- The coloured cover on top of a toy quadcopter, and the first thing a shopper sees. Its colour changes from order to order.
- Datum: centre of the rotors; y toward the tail, z up from the ground.
- It lies on a rounded body. Half width at z 19.5, and crown height: 15.6 and 32.0 at y -17; 13.2 and 32.4 at y 2; 14.5 and 31.9 at y 17; 12.9 and 30.5 at y 30. The nose tapers to y -36.3.
- Body cups at (0, -16.5) and (0, 23): Ø3.2, open upward, floor 1 mm thick, its top at z 27.9, with a Ø1.7 hole for a 1.4 x 4 tapping screw, reached from inside.
- Two eyes at x ±6.9 stay visible; their sockets reach up to z 22.9.
- A tail trim leaves x ±9.0 free at y 8 and ±8.4 at y 15.5.
- The front arms join the body's flanks from about y -27 to -13. Their ridges meet it at z 25.2, with a blend of radius 0.6 above.
- Blades sweep above z 37.
- 100,000 a year.

Looks decide this part, so nothing that holds it may show. It is ABS, moulded in a polished cavity, with the gate on the hem.

The skin is 1 mm thick and follows the body at a gap of 0.1 mm. Its top stays below z 34, clear of the blades. Two Ø3 bosses drop from the inside into the body's cups and take screws from below, so the outer face has no holes. But at the root their walls are 1.0 mm thick, as thick as the skin, where about 0.6 mm is the limit under a glossy face, and a hole 3.7 mm deep would leave 0.5 mm of solid plastic between its end and the skin in front. On a plain skin both bosses would show as sink marks. So a groove 0.3 mm deep and 1 mm wide is sunk into the skin's inner face round each boss, and the holes are cored as deep into it, up to z 32.4 in front and 31.8 behind. The thickest spot at a root is then 1.1 mm, no more than over a 0.6 mm wall.

In plan the canopy is about 32 mm wide over the front and narrows to a tongue 15.8 mm wide at y 18, inside the trim. At y 8 it clears the trim's corner by 0.27 mm, more than the 0.1 mm play of a boss in its cup. That is why the plan point there is (8.4, 8): at (8.7, 8) only 0.07 mm would be left, and the two could touch. The hem rises from z 23.8 at the nose to about 31.5 along the tongue, and ends at about 30.5 at the tail. A notch over the eyes is 16 mm wide at the hem and narrows to a rounded top at z 26.2, with a raised lip 1.1 mm wide round it. Everything draws upward, so the mould needs no slides.

The part in build123d (millimetres):

```python
"""Canopy."""

import functools
import math
from bisect import bisect
from itertools import accumulate
from build123d import *

WALL = 1.0
DRAFT = 2
SEAM = 19.5  # height of the joint between the frame above, and the lower shell and the feet below
OVERLAY_GAP = 0.1  # canopy and tail trim lie this far off the frame
HULL = [
    (-17, 15.6, 8.5, 32.0, 3.1, 3.6),
    (-9, 14.9, 8.5, 32.4, 3.2, 5),
    (2, 13.2, 8.5, 32.4, 3.4, 6),
    (17, 14.5, 8.5, 31.9, 3.5, 6),
    (30, 12.9, 8.5, 30.5, 3.8, 6),
    (40, 12.9, 8.5, 29.0, 3.8, 6),
]
NOSE_TIP, NOSE_SECTION_FULLNESS = -36.3, (2.8, 2.3)
NOSE_FULLNESS = (3.3, 4.5, 2.6)  # of its sides, its underside and its top
NOSE_JOINT, TAIL, END_LEAN = -28, 36.5, 3
TAIL_SHOULDER, TAIL_CROWN = 26.5, (30.5, 32.5)  # the tail's chamfer: its foot, and a point of it (y, z)
TAIL_CORNER, TAIL_CORNER_FACES = (12.9, 36.5, 21.5), (1, 1, 0.55)  # the bevel on each corner of the tail
CANOPY_PLAN = [(19, -40), (19, -9), (12.6, 0), (8.4, 8), (7.9, 18), (6.8, 30)]
CANOPY_HEM = [(-42, 23.8), (-30, 23.8), (-23, 25.9), (-8, 25.9), (4, 28.6), (42, 28.6)]
CANOPY_BROW = [(9.5, 22), (6.3, 26.2)]  # the notch over the eyes (x, z)
BROW_LIP_WIDTH, BROW_LIP_HEIGHT = 1.1, 0.35
CANOPY_SCREWS, CANOPY_SEAT = [(0, -16.5), (0, 23)], 26.9
CANOPY_CORE_TOPS = (32.4, 31.8)  # the bosses' holes reach as deep into the skin as the grooves
GROOVE_WIDTH, GROOVE_DEPTH = 1.0, 0.3  # round the root of each boss, against sink marks
PILOT_D = 1.1
BOSS_D = 3.0
PILOT_DEPTH = 3.7


def tan(degrees):
    return math.tan(math.radians(degrees))


def mirrored(half):
    """A whole outline from its half at +x."""
    return [*half, *((-x, y) for x, y in reversed(half))]


def even(rows, count):
    """Rows at even steps, on curves that pass through the given ones and never overshoot them."""
    steps = [math.hypot(b[0] - a[0], max(abs(v - u) for u, v in zip(a[1:4], b[1:4]))) for a, b in zip(rows, rows[1:])]
    rates = [[(v - u) / h for u, v in zip(a, b)] for a, b, h in zip(rows, rows[1:], steps)]
    slopes = [rates[0], *([2 * p * q / (p + q) if p * q > 0 else 0 for p, q in zip(a, b)] for a, b in zip(rates, rates[1:])), rates[-1]]
    out = []
    for i in range(count):
        s, k = i * sum(steps) / (count - 1), 0
        while k < len(steps) - 1 and s > steps[k]:
            s, k = s - steps[k], k + 1
        t, h = s / steps[k], steps[k]
        out.append([(1 + 2 * t) * (1 - t) ** 2 * a + t * (1 - t) ** 2 * h * p + t * t * (3 - 2 * t) * b + t * t * (t - 1) * h * q for a, b, p, q in zip(rows[k], rows[k + 1], slopes[k], slopes[k + 1])])
    return out


def hull_arch(y, half, rise, fullness, base):
    """Half of a hull section: an arch from +x to -x that leans in from its base by the draft."""
    lean = tan(DRAFT) * abs(rise)
    turns = [k * math.pi / 400 for k in range(401)]
    heights = [math.sin(t) ** (2 / fullness) if 0 < k < 400 else 0 for k, t in enumerate(turns)]
    fine = [Vector((half - lean * h) * math.copysign(abs(math.cos(t)) ** (2 / fullness), math.cos(t)), y, base + rise * h) for t, h in zip(turns, heights)]
    run = [0, *accumulate((b - a).length for a, b in zip(fine, fine[1:]))]
    spots = [(bisect(run, s := run[-1] * k / 16) - 1, s) for k in range(1, 16)]
    points = [fine[0], *(fine[i] + (fine[i + 1] - fine[i]) * ((s - run[i]) / (run[i + 1] - run[i])) for i, s in spots), fine[-1]]
    ways = [Vector(-lean, 0, way * rise).normalized() * (run[-1] / 16) for way in (1, -1)]
    return Edge.make_spline(points, ways, parameters=list(range(17)), scale=False)


@functools.cache
def hull(inset=0.0, side=0, past=0.0):
    """The body, inset from its outer face. side 1 or -1: only what lies above or below the seam, and past it by so much."""
    rows = [(y, half - inset, bottom + inset, top - inset, *fullness) for y, half, bottom, top, *fullness in HULL]
    y, half, bottom, top, *fullness = rows[0]
    depth = y - NOSE_TIP - inset
    dome = []
    for t in (0.997, 0.985, 0.96, 0.92, 0.86, 0.78, 0.68, 0.55, 0.4, 0.2):
        wide, deep, high = [(1 - t**n) ** (1 / n) for n in NOSE_FULLNESS]
        section = [a + (b - a) * min(t / 0.68, 1) for a, b in zip(fullness, NOSE_SECTION_FULLNESS)]
        dome.append((y - depth * t, half * wide, SEAM + (bottom - SEAM) * deep, SEAM + (top - SEAM) * high, *section))
    sections = []
    for y, half, bottom, top, upper, lower in even(dome + rows, 34):
        base = SEAM - side * past
        arches = {1: hull_arch(y, half, top - base, upper, base), -1: hull_arch(y, half, bottom - base, lower, base)}
        sections.append(Wire([arches[side], Edge.make_line((-half, y, base), (half, y, base))] if side else list(arches.values())))
    return Solid.make_loft(sections)


def across(outline, half=40):
    """A side outline (y, z), drawn out across the craft."""
    with BuildPart() as prism:
        with BuildSketch(Plane.YZ):
            Polygon(*outline)
        extrude(amount=half, both=True)
    return prism.part


def before_tail(inset=0.0):
    """All that lies ahead of the tail's leaning, chamfered end."""
    lean = tan(END_LEAN)
    shoulder = (TAIL - (TAIL_SHOULDER - SEAM) * lean, TAIL_SHOULDER)
    crown = tuple(a + 2 * (b - a) for a, b in zip(shoulder, TAIL_CROWN))
    with BuildPart() as limit:
        with BuildSketch(Plane.YZ):
            Polygon((-50, 0), (TAIL - SEAM * lean, 0), (TAIL, SEAM), shoulder, crown, (-50, crown[1]))
            if inset:
                offset(amount=-inset, kind=Kind.INTERSECTION)
        extrude(amount=40, both=True)
        fillet(limit.edges().filter_by(Axis.X).sort_by_distance((0, *shoulder))[0], 4 - inset)
        for way in (1, -1):
            at, out = [Vector(way * x, y, z) for x, y, z in (TAIL_CORNER, TAIL_CORNER_FACES)]
            split(bisect_by=Plane(at, z_dir=out).offset(-inset), keep=Keep.BOTTOM)
    return limit.part


def post(diameter, start, end, draft=0.75):
    """A round boss on z that has the diameter at its free end, start, and grows by the draft toward its root, end."""
    with BuildPart() as boss:
        with BuildSketch(Plane.XZ):
            Polygon((0, start), (diameter / 2, start), (diameter / 2 + abs(end - start) * tan(draft), end), (0, end))
        revolve()
    return boss.part


def pilot_hole(mouth, way=1, depth=PILOT_DEPTH):
    """The cored hole for a self-tapping screw, from the height mouth upward (way 1) or downward."""
    return post(PILOT_D + 0.04 - 2 * depth * tan(0.65), mouth + way * depth, mouth - way * 0.2, 0.65)


def brow_notch(wider=0.0):
    """The notch over the eyes, drawn out forward."""
    with BuildPart() as notch:
        with BuildSketch(Plane.XZ.offset(-NOSE_JOINT)) as brow:
            Polygon(*mirrored(CANOPY_BROW))
            fillet(brow.vertices().group_by(Axis.Y)[-1], 2)
            if wider:
                offset(amount=wider)
        extrude(amount=-CANOPY_HEM[0][0] + NOSE_JOINT)
    return notch.part


def canopy_underside():
    """All that lies below the canopy's hem and in the notch over the eyes."""
    return across([*CANOPY_HEM, (CANOPY_HEM[-1][0], 10), (CANOPY_HEM[0][0], 10)]) + brow_notch()


def overlay():
    """The skin that canopy and tail trim are cut from."""
    outer, inner = -OVERLAY_GAP - WALL, -OVERLAY_GAP
    return (hull(outer, 1) & before_tail(outer)) - (hull(inner, 1) & before_tail(inner))


with BuildPart() as canopy:
    add(overlay())
    with BuildSketch(Plane.XY.offset(SEAM)) as plan:
        Polygon(*mirrored(CANOPY_PLAN))
        fillet(plan.vertices().group_by(Axis.Y)[-1], 3)
        fillet(plan.vertices().filter_by_position(Axis.Y, -1, 20), 14)
    extrude(amount=16, mode=Mode.INTERSECT)
    # A raised lip runs round the notch
    add((hull(-OVERLAY_GAP - WALL - BROW_LIP_HEIGHT, 1) & brow_notch(BROW_LIP_WIDTH)) - hull(-OVERLAY_GAP - WALL / 2, 1))
    add(canopy_underside(), mode=Mode.SUBTRACT)
    # Screw bosses, each in a groove in the skin's inner face
    grooves = [Pos(x, y) * post(BOSS_D + 2 * GROOVE_WIDTH, 35, CANOPY_SEAT + WALL) for x, y in CANOPY_SCREWS]
    add(hull(-OVERLAY_GAP - GROOVE_DEPTH, 1).intersect(Compound(grooves)).solids(), mode=Mode.SUBTRACT)
    bosses = [Pos(x, y) * post(BOSS_D, CANOPY_SEAT + WALL, 35) for x, y in CANOPY_SCREWS]
    add(hull(-OVERLAY_GAP - WALL / 2, 1).intersect(Compound(bosses)).solids())
    for (x, y), top in zip(CANOPY_SCREWS, CANOPY_CORE_TOPS):
        with Locations((x, y)):
            add(pilot_hole(CANOPY_SEAT + WALL, depth=top - CANOPY_SEAT - WALL), mode=Mode.SUBTRACT)

result = canopy.part
```
